The longest link of a small collaborative robot is a casting that is open on one side, so that its drive board, plugs and screws can be reached; design the lid that closes it against dust and splashes (IP54) and stands knocks from people. Measured from the lower joint axis, with z toward the upper axis at 280 mm, the casting's flat rim is 91 mm wide at z = 0 and 84 mm at z = 280, with rounded ends, and level with it are six M2.5 threads at x = ±32, z = 20; x = ±33, z = 152; and x = ±23, z = 309. Wiring and its clip rise up to 4 mm above the rim, a foam strip 1.8 mm wide and 1.2 mm thick seals once it is pressed by a third, service staff remove the lid, and 1,500 are needed a year.

The lid carries no joint load but must seal, take knocks and come off again. Injection-moulded ABS suits that at 1,500 a year, with a 2.5 mm wall.

The skin follows the casting's outline and curves inward from the rim to a crown 36 mm above the casting, so the mould opens along the screws.

Six bosses stand directly on the threaded lugs, while the rim stops 0.8 mm short of the casting. The foam is thus pressed from 1.2 to 0.8 mm whatever the screws' torque. Each boss is 7.6 mm across at its foot. Its screw hole is 2.9 mm through a 2.2 mm floor, and above that a bore from 4.9 mm upward takes the 4.5 mm head. The bores widen outward, so plain pins in the cavity form them.

Five shallow flutes run along the crown. They are 1.1 mm deep and leave 1.4 mm of wall.

Fully round feet on the two bosses at z = 309 would reach to 0.6 mm from the skin, and cut the 1.8 mm foam strip, which lies 0.3 mm inside the skin, down to 0.3 mm. The outer side of these two feet is therefore cut back from 3.8 to 2.2 mm from the screw's axis, up to the level of the rim. They end 2.2 mm inside the skin, and the strip, which takes up the first 2.1 mm, passes at its full width.

The part in CadQuery (millimetres):

```python
"""Upper arm cover. x and z are the brief's; y points out of the casting, whose rim lies at y = 117.5."""

import math
from itertools import accumulate
import cadquery as cq

UPPER_ARM = 280
WRIST_OFFSET = 117.5
COLUMN_D = 88
ELBOW_D = 80
JOINT_GAP = 0.5  # between two links, under the band
STOCK = 1.5  # on cast faces that are machined
COVER_WALL = 2.5
GASKET_GAP = 0.8
UPPER_ARM_PARTING = WRIST_OFFSET
UPPER_ARM_WIDTHS = (91, 84)
UPPER_ARM_MOUTHS = ((38 + 20.5 + JOINT_GAP - STOCK, COLUMN_D - 0.4), (62 - 21.5 - STOCK, ELBOW_D))  # y, diameter
UPPER_ARM_CROWN = 36
COVER_SCREW, COVER_BOSS_D, COVER_BORE, COVER_FLOOR = 2.5, 8.2, 5.2, 2.2
UPPER_ARM_SCREWS = ((32, 20), (33, 152), (23, UPPER_ARM + 29))
FOOT_EDGE = 2.2  # from the axes of the two upper screws to the outer side of their bosses' feet
FLUTE_ANGLES = (-38, -19, 0, 19, 38)
CLEARANCE = {2: 2.4, 2.5: 2.9, 3: 3.4, 4: 4.5, 5: 5.5}
CIRCLE = math.cos(math.radians(45))


def slope(angle):
    return math.tan(math.radians(angle))


def both_sides(points):
    return [(side * x, *rest) for x, *rest in points for side in (1, -1)]


def turned(profile):
    """A solid turned about z, from rows of (diameter, z)."""
    return cq.Workplane("XZ").polyline([(d / 2, z) for d, z in profile]).close().revolve().val()


def spans(rail, legs):
    """Control points of the first rounded corner, the straight and the second rounded corner along a rail."""
    rail = [cq.Vector(*p) for p in rail]
    bends = [
        [corner + (a - corner).normalized() * before, corner, corner + (c - corner).normalized() * after]
        for a, corner, c, (before, after) in zip(rail, rail[1:], rail[2:], legs)
    ]
    return [bends[0], [bends[0][-1], bends[1][0]], bends[1]]


def upper_arm_tube(wall=0):
    """Spans of the rails along the outer crest and the side, through corners (half width, y, z)."""
    ends = []
    for (y, d), width, z, out in zip(UPPER_ARM_MOUTHS, UPPER_ARM_WIDTHS, (0, UPPER_ARM), (-1, 1)):
        r, w = d / 2 - wall, width / 2 - wall
        crown = UPPER_ARM_PARTING + UPPER_ARM_CROWN - wall
        ends.append(([(r, y, z + out * r), (w, crown, z + out * w)], [(r, y, z), (w, UPPER_ARM_PARTING, z)]))
    outer, side = (a + b[::-1] for a, b in zip(*ends))
    outer_legs = [(UPPER_ARM_CROWN - wall, 40 - wall), (34 - wall, UPPER_ARM_CROWN - wall)]
    return list(zip(spans(outer, outer_legs), spans(side, [(1, 5), (5, 1)])))


def on_rail(points, v):
    """The point at v, from 0 to 1, on a straight or a rounded corner."""
    if len(points) == 2:
        return points[0] + (points[1] - points[0]) * v
    a, b, c = (1 - v) ** 2, 2 * v * (1 - v) * CIRCLE, v**2
    return (points[0] * a + points[1] * b + points[2] * c) * (1 / (a + b + c))


def across(crest, side, angle):
    """The point at an angle from the crest, on the arch that runs down to the side."""
    s, c = math.sin(abs(angle)), math.cos(angle)
    x = (s + c - 1) * crest.x + (1 - c) * side.x
    return cq.Vector(math.copysign(x, angle), c * crest.y + (1 - c) * side.y, c * crest.z + (1 - c) * side.z)


def position(span, angle, v):
    return across(on_rail(span[0], v), on_rail(span[1], v), angle)


def normal_at(span, angle, v, step=1e-4):
    """The outward normal."""
    forward = position(span, angle, v + step) - position(span, angle, v - step)
    sideways = position(span, angle + step, v) - position(span, angle - step, v)
    return forward.cross(sideways).normalized()


def arch(span, v):
    """Closed section of the tube's outer half."""
    crest, side = on_rail(span[0], v), on_rail(span[1], v)
    angles = [math.radians(a) for a in range(0, 91, 10)]
    right = [across(crest, side, a) for a in angles]
    left = [across(crest, side, -a) for a in reversed(angles)]
    level, down = cq.Vector(crest.x, 0, 0), side - crest
    up = cq.Vector(down.x, -down.y, -down.z)
    return cq.Wire.assembleEdges(
        [
            cq.Edge.makeSpline(right, [level, down], parameters=angles, scale=False),
            cq.Edge.makeLine(right[-1], left[0]),
            cq.Edge.makeSpline(left, [up, level], parameters=angles, scale=False),
        ]
    )


def tube_solid(tube):
    """The outer half of the tube: a bend, a straight and a bend."""
    bend, straight, last_bend = tube
    steps = [k / 24 for k in range(25)]
    return cq.Solid.makeLoft([arch(straight, 0), arch(straight, 1)], True).fuse(
        cq.Solid.makeLoft([arch(bend, v) for v in steps]),
        cq.Solid.makeLoft([arch(last_bend, v) for v in steps]),
        tol=1e-4,
    )


def flutes(tube, start_z, end_z, radius, depth, fullness, angles=FLUTE_ANGLES):
    """Cutters for lens-shaped flutes along the outer crest, from start_z to end_z."""
    cutters = []
    for angle in map(math.radians, angles):
        line = [(span, k / 60) for span in tube for k in range(60)]
        points = [position(span, angle, v) for span, v in line]
        first = next(k for k, p in enumerate(points) if p.z > start_z)
        last = next(k for k, p in enumerate(points) if k > first and p.z > end_z)
        run = [0, *accumulate((b - a).Length for a, b in zip(points[first:last], points[first + 1 : last + 1]))]
        circles = []
        for n in range(15):
            k = max(i for i, s in enumerate(run[:-1]) if s <= run[-1] * n / 14)
            part = (run[-1] * n / 14 - run[k]) / (run[k + 1] - run[k])
            (span, v), along = line[first + k], points[first + k + 1] - points[first + k]
            normal = normal_at(span, angle, v + part / 60)
            sunk = (depth + 0.3) * (1 - abs(n / 7 - 1) ** fullness) - 0.3
            centre = points[first + k] + along * part + normal * (radius - sunk)
            frame = cq.Plane(centre, normal, along - normal * along.dot(normal))
            circle = cq.Wire.makeCircle(radius, cq.Vector(0, 0, 0), cq.Vector(0, 0, 1))
            circles.append(circle.moved(cq.Location(frame)))
        cutters.append(cq.Solid.makeLoft(circles))
    return cutters


def at_lugs(tool):
    """Copies of a tool at the cover's screws."""
    face = cq.Location(cq.Plane((0, UPPER_ARM_PARTING, 0), (-1, 0, 0), (0, 1, 0)))
    return cq.Compound.makeCompound(
        [
            tool.moved(face * cq.Location((x, y, 0), (0, 0, 1), 0 if x > 0 else 180))
            for x, y in both_sides(UPPER_ARM_SCREWS)
        ]
    )


def cover_bosses(height=42):
    return at_lugs(turned([(0, 0), (COVER_BOSS_D - 0.6, 0), (COVER_BOSS_D - 0.6 + 2 * slope(0.7) * height, height), (0, height)]))


def cover_pins(height=42):
    hole = CLEARANCE[COVER_SCREW]
    return at_lugs(
        turned(
            [
                (0, 0),
                (hole, 0),
                (hole + 0.1, COVER_FLOOR),
                (COVER_BORE - 0.3, COVER_FLOOR),
                (COVER_BORE - 0.3 + 2 * slope(0.6) * height, height),
                (0, height),
            ]
        )
    )


def strip_way():
    """The foam strip's way past the feet of the two upper bosses, round the upper axis and as high as the rim's gap."""
    x, z = UPPER_ARM_SCREWS[-1]
    inside, outside = 2 * (math.hypot(x, z - UPPER_ARM) + FOOT_EDGE), UPPER_ARM_WIDTHS[1]
    return (
        cq.Workplane("XZ", origin=(0, UPPER_ARM_PARTING - 1, UPPER_ARM))
        .circle(outside / 2)
        .circle(inside / 2)
        .extrude(-(1 + GASKET_GAP))
    )


# The fluted outside, carried on below the parting round the feet of the lower bosses
below = cq.Workplane("XY").box(76, 10, UPPER_ARM - 20).translate((0, UPPER_ARM_PARTING - 4.5, UPPER_ARM / 2))
outside = tube_solid(upper_arm_tube()).fuse(below.val())
for flute in flutes(upper_arm_tube(), -24, UPPER_ARM + 14, 13, 1.1, 6, [a * 0.9 for a in FLUTE_ANGLES]):
    outside = outside.cut(flute)

room = tube_solid(upper_arm_tube(COVER_WALL))

# All that lies on the cover's side of its edge
region = (
    cq.Workplane("XY")
    .box(100, 60, UPPER_ARM + 140, centered=(True, False, True))
    .translate((0, UPPER_ARM_PARTING + GASKET_GAP, UPPER_ARM / 2))
)

result = (
    region.cut(room)
    .union(cover_bosses())
    .cut(strip_way())
    .intersect(outside)
    .cut(cover_pins())
)
```
